16,000 blades a year are needed for a backward-curved fan wheel, eight to a wheel. It turns at 1,380 rpm, clockwise seen from the inlet, and has to move 4,800 m³/h at 380 Pa static.

Heights are from the back plate's inner face, radii from the wheel's axis. The blade stands on the flat plate and meets the shroud's air side. That face is 155 mm high at radius 251 mm and rises inward at 8°. At radius 214.8 mm it runs into a tangent bend of 55 mm radius, which ends in the neck at radius 167.5 mm.

Inside, the motor reaches radius 115 mm, and the inlet cone comes down to height 222 mm. Plate and shroud are aluminium, and the blade is welded to both. The air is clean.

Backward-curved blades can be a single arc, so each is laser-cut flat from 5052-H32 and rolled to one radius, 235 mm on the convex face. With the tip at radius 250 mm and 27° to the tangent, 45° of arc brings the leading edge in to radius 163 mm, just inside the neck.

The upper edge follows the shroud and is cut square to the sheet, as the laser leaves it. It touches at the convex face and opens slightly behind, where weld metal can fill in. Near the leading edge it levels off at 192 mm, well below the inlet cone.

Spinning sets the thickness. At 2.5 mm the sheet loads itself with 2680 × 0.0025 × 144.5² × 0.172 = 24 kPa. As a 192 mm strip held at its ends it bends to about 105 MPa, against some 190 MPa yield. The metal beside the welds is softer and needs an overspeed test.

CAD program (CadQuery, mm):

```python
"""Blade. The origin is the centre of its arc, not the wheel's axis, at the height of the back plate's inner face; BLADE_PLACE sets it in the wheel."""

from math import cos, radians, sin, sqrt, tan
import cadquery as cq

OUTLET_W = 155
SHROUD_D = 502
SHROUD_SLOPE = 8
SHROUD_BEND = 55
INLET_D = 335
BLADE_T = 2.5
BLADE_R = 235
TIP_R = 250
EXIT_ANGLE = 27
BLADE_SWEEP, BLADE_SEAM, BLADE_H = 45, 41, 192  # degrees to the leading edge and along the shroud; height there


def polar(radius, angle, z=0):
    return cq.Vector(radius * cos(radians(angle)), radius * sin(radians(angle)), z)


SLOPE = radians(SHROUD_SLOPE)
BEND_R = INLET_D / 2 + SHROUD_BEND
CONE_END = BEND_R - SHROUD_BEND * sin(SLOPE)
NECK_H = OUTLET_W + (SHROUD_D / 2 - CONE_END) * tan(SLOPE) + SHROUD_BEND * cos(SLOPE)
BLADE_PLACE = (
    cq.Location((TIP_R, 0, 0))
    * cq.Location((0, 0, 0), (0, 0, 1), -EXIT_ANGLE)
    * cq.Location((-BLADE_R, 0, 0))
)


def shroud_height(r):
    """The passage's width, from back plate to shroud, at radius r."""
    if r >= CONE_END:
        return OUTLET_W + (SHROUD_D / 2 - r) * tan(SLOPE)
    return NECK_H - sqrt(SHROUD_BEND**2 - (BEND_R - r) ** 2)


def blade_height(angle, off=0):
    """The same, so many degrees from the trailing edge and `off` from the blade's convex face."""
    place = BLADE_PLACE * cq.Location(polar(BLADE_R + off, -angle))
    return shroud_height(cq.Vector(place.toTuple()[0]).Length)


inner = BLADE_R - BLADE_T
blade = (
    cq.Workplane("XZ")
    .moveTo(inner, 0)
    .rect(BLADE_T, BLADE_H, centered=False)
    .revolve(BLADE_SWEEP, (0, 0, 0), (0, -1, 0))
)

sections = []
for angle in range(-1, BLADE_SEAM + 1):  # the edge under the shroud, square to the sheet
    plane = cq.Plane(origin=(0, 0, 0), xDir=polar(1, -angle), normal=polar(1, -angle - 90))
    sections.append(
        cq.Workplane(plane)
        .moveTo(BLADE_R, blade_height(angle))
        .rect(4 * BLADE_T, OUTLET_W, centered=(True, False))
        .val()
    )

result = blade.cut(cq.Workplane(obj=cq.Solid.makeLoft(sections)))
```
